Every thruster on our underwater vehicle needs a core that carries its stator and bearings. We use eight per vehicle, 24,000 a year. Heights are from the plastic seat that it stands on.

- Stator: bore 10, length 18, to lie level with the magnets from 5 to 23.
- Turning bell: 25 across, lower edge at 4.5.
- Two flanged ceramic bearings, 8 x 3, flange 9.2 x 0.6; the turning parts bear on them at -0.6 and 23.6.
- Seat: two holes for M2.5 screws from below, 8.5 either side of the axis; the screws reach 3.5 high.
- Stator's cable tail: 4.8 across, 7.4 off the axis at 90 degrees to the line of the two screws, leading down.
- Plastic wear ring round the foot: bore 25.2, narrowing to 24 between 0 and 1; it reaches down to -1.4.

Torque reaches 0.21 N m and thrust about 24 N, both ways. It runs flooded with salt water.

Stator and shaft must share one axis, so post, foot and bearing bore are turned as one piece from 6061-T6, then drilled and hard anodised.

The post is 9.96 mm across, leaving a film for bonding the stator. Peak torque shears that bond by only 210 / (2π x 5² x 18) = 0.07 MPa. A small shoulder at 5 mm sets the stator level with the magnets.

The bore is 8.02 mm right through. A press fit could crack ceramic rings, so they are bonded too. Their flanges bear on the two ends, 23 mm apart, and take thrust both ways.

The foot is 4 mm thick, so the screws end inside it, and the bell clears it by 0.5 mm. At 25.28 mm it grips the wear ring by 0.08. It steps in to 23.8 at the bottom, where the ring's narrow part is trapped above the seat. A 5 mm hole passes the cable's tail.

The model, in CadQuery:

```python
"""Motor base. The plastic seat that it stands on is at z = -33.5, not at 0."""

import cadquery as cq

TAIL_D = 4.8
SEAT_Z = -33.5
BASE_D = 25.28
BASE_T = 4
BASE_SCREW_R = 8.5
POST_D, POST_TOP = 10, -10.5
BEARING_D = 8
BOND_PLAY = 0.02  # for retaining compound: a press fit would pinch or crack the ceramic rings
BEARING_SEAT = BEARING_D + BOND_PLAY
STATOR_Z = (-28.5, POST_TOP)
TAIL_R = 7.4
WEAR_RIDGE_D = 24
WEAR_RIDGE_T = 1

# Half section through (r, z)
RIDGE_TOP = SEAT_Z + WEAR_RIDGE_T
BASE_OUT = [(POST_D / 2 - 0.32, POST_TOP), (POST_D / 2 - 0.02, POST_TOP - 0.3), (POST_D / 2 - 0.02, STATOR_Z[0]), (POST_D / 2 + 0.6, STATOR_Z[0]),
            (POST_D / 2 + 0.6, SEAT_Z + BASE_T), (BASE_D / 2 - 0.3, SEAT_Z + BASE_T), (BASE_D / 2, SEAT_Z + BASE_T - 0.6)]
BASE_STEP = [(WEAR_RIDGE_D / 2 - 0.1, SEAT_Z), (WEAR_RIDGE_D / 2 - 0.1, RIDGE_TOP), (BASE_D / 2 - 0.15, RIDGE_TOP), (BASE_D / 2, RIDGE_TOP + 0.4)]
BASE_IN = [(BEARING_SEAT / 2 + 0.15, POST_TOP), (BEARING_SEAT / 2, POST_TOP - 0.3), (BEARING_SEAT / 2, SEAT_Z + 0.3), (BEARING_SEAT / 2 + 0.15, SEAT_Z)]

profile = cq.Workplane("XZ").polyline(BASE_OUT + BASE_STEP[::-1] + BASE_IN[::-1]).close()
base = profile.revolve(360, (0, 0, 0), (0, 1, 0))

seat = cq.Workplane("XY", origin=(0, 0, SEAT_Z))
screws = seat.pushPoints([(0, BASE_SCREW_R), (0, -BASE_SCREW_R)]).circle(1.25).extrude(BASE_T)
tail = seat.center(-TAIL_R, 0).circle(TAIL_D / 2 + 0.1).extrude(STATOR_Z[0] - SEAT_Z)

result = base.cut(screws).cut(tail)
```
